- The frame of a light tray car: it joins a plastic shell to two swivelling trucks.
- Datum: tail truck's axis x = 0, y = 0; nose truck at x = 250. The frame's top face is z = 0.
- Each truck turns in a plastic bush pressed into a 10 mm hole, in metal 2 mm thick. A 7 mm screw head, 21 mm from the truck's axis toward the nose at the tail and at the nose alike, must limit its swing to 40° each way.
- The trucks' corners sweep a 54 mm radius, up to z = −8.
- Shell: four bosses with M3 threads stand on the top face at x = 55 and 195, y = ±40. Its inside is 154 mm wide; the tail is an arc of 110 mm radius about x = 51.
- Load: 65 N through the bosses, with a guest's hand.
- Washed daily. 400 a year.

A shallow channel of 2 mm aluminium 5052 is light, bends without cracking and stands washing. It is laser-cut and bent; only the bush seats are reamed, in a jig.

It is 132 mm wide with flanges turned down to 15 mm. Their inner faces are 64 mm from the middle, 10 mm clear of the swinging trucks. It runs 30 mm past each truck axis, inside the tail's arc.

The flanges alone carry the load easily, even if all of it comes on one pair of bosses: 65 × 55 × 195/250 / (2 × 2 × 15²/6) = 19 MPa. A 100 x 60 mm window in the middle saves about 32 g.

Curved slots, 7.6 mm wide on a 21 mm radius, take the stop screws' heads and end the swing at 40°. Four 3.4 mm holes take the shell's screws from below, so none shows on the tray.

The model, in CadQuery:

```python
"""Chassis. x and y are the brief's; its z = 0, the top face, lies here at z = 43."""

import math
import cadquery as cq

TRUCK_BASE = 250  # between a car's two truck pivots
CHASSIS_T, CHASSIS_Z, CHASSIS_HALF, CHASSIS_OVER, CHASSIS_FLANGE = 2, 41, 66, 30, 15
BOSSES = [(TRUCK_BASE / 2 + x, y) for x in (-70, 70) for y in (-40, 40)]
SWIVEL, SWIVEL_STOP_R, SWIVEL_STOP_D, SWIVEL_SLOT = 40, 21, 7, 7.6  # a screw's head in a curved slot limits the truck's swing
BUSH_D = 10


def folded(length, width, height, thickness):
    """A sheet bent down along both sides, its top at z = 0; the inside radius is one thickness."""
    outside = (
        cq.Workplane("XY")
        .box(length, width, height, centered=(True, True, False))
        .edges("|X and >Z")
        .fillet(2 * thickness)
    )
    inside = (
        cq.Workplane("XY")
        .box(length, width - 2 * thickness, height - thickness, centered=(True, True, False))
        .edges("|X and >Z")
        .fillet(thickness)
    )
    return outside.cut(inside).translate((0, 0, -height))


def curved_slot(radius, half_angle, width, depth):
    """A round-ended slot along an arc about the origin, centred on +x."""
    c, s = math.cos(math.radians(half_angle)), math.sin(math.radians(half_angle))
    inner, outer = radius - width / 2, radius + width / 2
    tip = (radius * c - width / 2 * s, radius * s + width / 2 * c)
    return (
        cq.Workplane("XY")
        .moveTo(inner * c, -inner * s)
        .threePointArc((inner, 0), (inner * c, inner * s))
        .threePointArc(tip, (outer * c, outer * s))
        .threePointArc((outer, 0), (outer * c, -outer * s))
        .threePointArc((tip[0], -tip[1]), (inner * c, -inner * s))
        .close()
        .extrude(depth)
    )


swing = SWIVEL - math.degrees((SWIVEL_SLOT - SWIVEL_STOP_D) / 2 / SWIVEL_STOP_R)
sheet = cq.Workplane("XY", origin=(0, 0, CHASSIS_Z))

chassis = folded(TRUCK_BASE + 2 * CHASSIS_OVER, 2 * CHASSIS_HALF, CHASSIS_FLANGE, CHASSIS_T).translate(
    (TRUCK_BASE / 2, 0, CHASSIS_Z + CHASSIS_T)
)
slot = curved_slot(SWIVEL_STOP_R, swing, SWIVEL_SLOT, CHASSIS_T)
for x in (0, TRUCK_BASE):
    chassis = chassis.cut(sheet.center(x, 0).circle(BUSH_D / 2).extrude(CHASSIS_T))
    chassis = chassis.cut(slot.translate((x, 0, CHASSIS_Z)))
chassis = chassis.cut(sheet.pushPoints(BOSSES).circle(3.4 / 2).extrude(CHASSIS_T))
chassis = chassis.cut(
    sheet.center(TRUCK_BASE / 2, 0).rect(100, 60).extrude(CHASSIS_T).edges("|Z").fillet(10)
)

result = chassis
```
